- A rain guard for the pan bearing of an outdoor turret. It turns with the hub and shields the lip seal beneath; IP65.
- Datum: the hub's top face and axis. The face runs from radius 60 to 87.5, with a pilot 119.95 across and 8 high.
- The yoke's beam sits on top and needs at least 2.5 of that pilot. It seals with an O-ring at radius 81.
- Eight M8 on 144 pass from beam to hub and carry 333 N m by friction; a 6 mm pin at radius 72, midway between two of them, passes through too.
- Standing parts: a clamp ring from radius 100 to 130, top at +1, and a housing of radius 149, top at -12.
- The beam is 310 wide above it.
- Make 40 a year.

Since the skirt is clamped between hub and beam, both faces must be flat and parallel. I turn it from a hollow 6061 billet. It is 5 thick, which leaves the beam 3 mm of the pilot. An O-ring groove at radius 81 seals it to the hub; the top stays plain there for the beam's own ring.

The clamp ring stands 1 mm higher than the hub's face, so the underside is relieved by 2 mm from radius 96 to 134. That leaves 1 mm of air and 3 mm of metal.

At the rim a ring 10 wide drops 11 mm, to 1 mm above the housing. Water has to cross that narrow gap and then climb past the clamp ring before it reaches the seal. The bolt holes are 9 and the pin's hole 6.6, because the pilot centres the skirt and the pin clocks only the beam.

CAD program (build123d, mm):

```python
"""Skirt."""

import math
from functools import cache
from build123d import *

CLEAR = {3: 3.4, 4: 4.5, 5: 5.5, 6: 6.6, 8: 9.0, 10: 11.0}  # ISO 273 medium
LEAD = 0.5  # lead-in chamfer of seats and spigots
GROOVE_W = 2.5
GROOVE_D = 1.55


def ring_of(count, diameter, start=0.0):
    """Points evenly spaced on a circle."""
    return [polar(diameter / 2, start + 360 * k / count) for k in range(count)]


def polar(radius, degrees):
    return radius * math.cos(math.radians(degrees)), radius * math.sin(math.radians(degrees))


LIP_R = 149
MAIN_W = 25
HUB_TOP = 37
HUB_PILOT_R = 60
BEAM_BOLTS, HUB_DOWEL = ring_of(8, 144, 22.5), [polar(72, 90)]
OUTER_CLAMP_R = 130
OUTER_CLAMP_T = 13
AZ_SEAL = (175, 200, 7)
SKIRT_SEAL_R = 81
SKIRT_T = 5
SKIRT_DROP = 11
SKIRT = [(HUB_PILOT_R, 0, LEAD), (139, 0), (139, -SKIRT_DROP, LEAD), (LIP_R, -SKIRT_DROP, LEAD), (LIP_R, SKIRT_T, LEAD), (HUB_PILOT_R, SKIRT_T, LEAD)]
SKIRT_RELIEF = (AZ_SEAL[1] / 2 - 4, OUTER_CLAMP_R + 4, 0, MAIN_W + OUTER_CLAMP_T + 1 - HUB_TOP)  # over the outer clamp: radii, from, to


def chamfered(section):
    """The corners of a section, with each third number turned into a chamfer."""
    corners = []
    for before, here, after in zip(section[-1:] + section[:-1], section, section[1:] + section[:1]):
        if len(here) == 2:
            corners.append(here)
            continue
        for other in (before, after):
            share = here[2] / math.dist(here[:2], other[:2])
            corners.append((here[0] + (other[0] - here[0]) * share, here[1] + (other[1] - here[1]) * share))
    return corners


def outline(corners, plane=Plane.XY):
    """A polygon as a sketch that faces along the plane's normal, whichever way its corners run."""
    turn = sum(a[0] * b[1] - b[0] * a[1] for a, b in zip(corners, corners[1:] + corners[:1]))
    with BuildSketch(plane) as sketch:
        Polygon(*(corners if turn > 0 else corners[::-1]), align=None)
    return sketch.sketch


def half_section(section):
    return outline(chamfered(section), Plane.XZ)


def band(inner, outer, low, high, edge=0.0):
    """The section of a plain ring."""
    return [(r, z, edge) if edge and r else (r, z) for r, z in ((inner, low), (outer, low), (outer, high), (inner, high))]


def level(z):
    return Plane.XY.offset(z)


def spots(points, z=0.0, under=False, frame=Location()):
    """Places on a face at height z, looking into it from above or from below."""
    return [frame * Pos(x, y, z) * Rot(180 * under, 0, 0) for x, y in points]


@cache
def hole_tool(*steps):
    """The solid of a hole that runs down from z = 0, from the (diameter, depth) corners of its wall."""
    with BuildPart() as tool:
        revolve(outline([(0, 0), *[(d / 2, -depth) for d, depth in steps], *([(0, -steps[-1][1])] if steps[-1][0] else [])], Plane.XZ), Axis.Z)
    return tool.part


def holes(places, *steps):
    with Locations(*places):
        add(hole_tool(*steps), mode=Mode.SUBTRACT)


def drilled(places, d, depth):
    holes(places, (d, 0), (d, depth))


def ring_groove(radius, z):
    """The groove of an O-ring in a face."""
    with BuildSketch(level(z)) as sketch:
        Circle(radius + GROOVE_W / 2)
        Circle(radius - GROOVE_W / 2, mode=Mode.SUBTRACT)
    return sketch.sketch


with BuildPart() as skirt:
    revolve(half_section(SKIRT), Axis.Z)
    revolve(half_section(band(*SKIRT_RELIEF)), Axis.Z, mode=Mode.SUBTRACT)
    extrude(ring_groove(SKIRT_SEAL_R, 0), GROOVE_D, mode=Mode.SUBTRACT)
    drilled(spots(BEAM_BOLTS, SKIRT_T), CLEAR[8], SKIRT_T)
    drilled(spots(HUB_DOWEL, SKIRT_T), CLEAR[6], SKIRT_T)

result = skirt.part
```
